- Picks one terminal by its neck and carries it 40 mm sideways to a crimping die. It stays there during the crimp.
- Datum: the underside of a small cylinder's plate, at the middle of its front edge. All heights hold with the cylinder down; its stroke is 10 mm.
- The plate is 24 wide and 11.5 deep, with M3 threads 6 either side, 7 behind the edge.
- Terminal floor: 7.3 below. The neck, 3.6 wide, lies 8.5 to 12.5 in front of the edge. The receptacle behind it has its top 4.3 below and must not lift.
- A groove in the floor, 4.5 deep, lies 9.3 to 12.5 in front.
- The punch passes 13 in front of the edge.
- To the left, a rail ends 5.5 from the middle. It reaches back to 1.8 in front of the edge; behind that, 12 from the middle is free.
- Necks may stand 2.5 mm off centre.
- Forces: 25 N down, 39 N sideways. 150 a year.

A pointed fork finds an off-centre neck as it comes down. Its mouth is 9.4 mm wide, so it catches a 3.6 mm neck up to 2.9 mm off to either side, and narrows within 3.5 mm to a slot of 4.2 mm.

The fork is 1.6 mm thick, to fit in the floor's groove, and 6.8 mm long, which leaves 1 mm under its tips. If one prong takes the whole 39 N at its tip, its 3.1 mm wide root sees 39 × 6.8 / 2.56 = 104 MPa. C45 carries that unhardened. The finger is milled from one piece and blackened.

The arm is 4 mm thick, and its underside runs 0.3 mm above the receptacle, which therefore can't tip up. In front it is 10.4 mm wide, to pass the rail by 0.3 mm, and it ends 1.2 mm short of the punch. It widens to 20 mm under the plate, where two countersunk screws leave the underside flat.

CAD program (OpenSCAD, mm):

```openscad
/*
Transfer finger. Its pointed claw straddles the terminal's neck, and its underside keeps the receptacle down.

Drawn with the cylinder up: the brief's datum then lies at x = -40, y = 18, z = 14.8. The front looks toward -y.
*/

$fn = 96;
eps = 0.01;

function both(half, middle = 0) = [middle - half, middle + half];

SCREW = 3;
CLEARANCE = 3.4;
SLEEVE_D = 6;
NECK_W = 3.6;
RECEPTACLE_H = 3;
ANVIL_DIP = 0.5;
FLOOR = ANVIL_DIP - SLEEVE_D / 2;
TRANSFER_STROKE = 40;
PICK_X = -TRANSFER_STROKE;
FINGER_STROKE = 10;
SHUTTLE_Z = [FLOOR + 0.2, FLOOR + RECEPTACLE_H];
ARM_Y = [30, 46];
LIFTER_Y = [18, ARM_Y[0]];
FINGER_Z = both(2, SHUTTLE_Z[1] + 2.3 + FINGER_STROKE);
CLAW_W = 10.4;
CLAW_Y = [6.2, 7.8];
CLAW_L = 6.8;
CLAW_SLOT = NECK_W + 0.6;
CLAW_MOUTH = 9.4;  // gathers a neck from 2.9 each side
CLAW_LEAD = 3.5;
FINGER_SCREWS = [for (x = both(6)) [x, 25]];

sole = FINGER_Z[0];
tip = sole - CLAW_L;
x = CLAW_W / 2;

// A right half and its mirror image.
module symmetric() {
    children();
    mirror([1, 0, 0]) children();
}

module plate() {
    half = [
        [10, LIFTER_Y[1] - 0.5],
        [10, LIFTER_Y[0] + 3],
        [x, LIFTER_Y[0]],
        [x, CLAW_Y[0]]
    ];
    translate([0, 0, sole])
        linear_extrude(FINGER_Z[1] - sole)
            polygon([
                each half,
                for (i = [len(half) - 1 : -1 : 0]) [-half[i][0], half[i][1]]
            ]);
}

module claw() {
    translate([0, CLAW_Y[1], 0])
        rotate([90, 0, 0])
            linear_extrude(CLAW_Y[1] - CLAW_Y[0])
                symmetric()
                    polygon([
                        [CLAW_MOUTH / 2, tip],
                        [x, tip],
                        [x, sole + eps],
                        [CLAW_SLOT / 2, sole + eps],
                        [CLAW_SLOT / 2, tip + CLAW_LEAD]
                    ]);
}

// Opens at z = 0 and goes up.
module countersunk(size, clearance, depth) {
    hole = clearance / 2;
    head = 1.12 * size;
    rotate_extrude()
        polygon([
            [0, -eps],
            [head + eps, -eps],
            [hole, head - hole],
            [hole, depth + eps],
            [0, depth + eps]
        ]);
}

translate([PICK_X, 0, 0])
    difference() {
        union() {
            plate();
            claw();
        }
        for (spot = FINGER_SCREWS)
            translate([spot[0], spot[1], sole])
                countersunk(SCREW, CLEARANCE, FINGER_Z[1] - sole);
    }
```
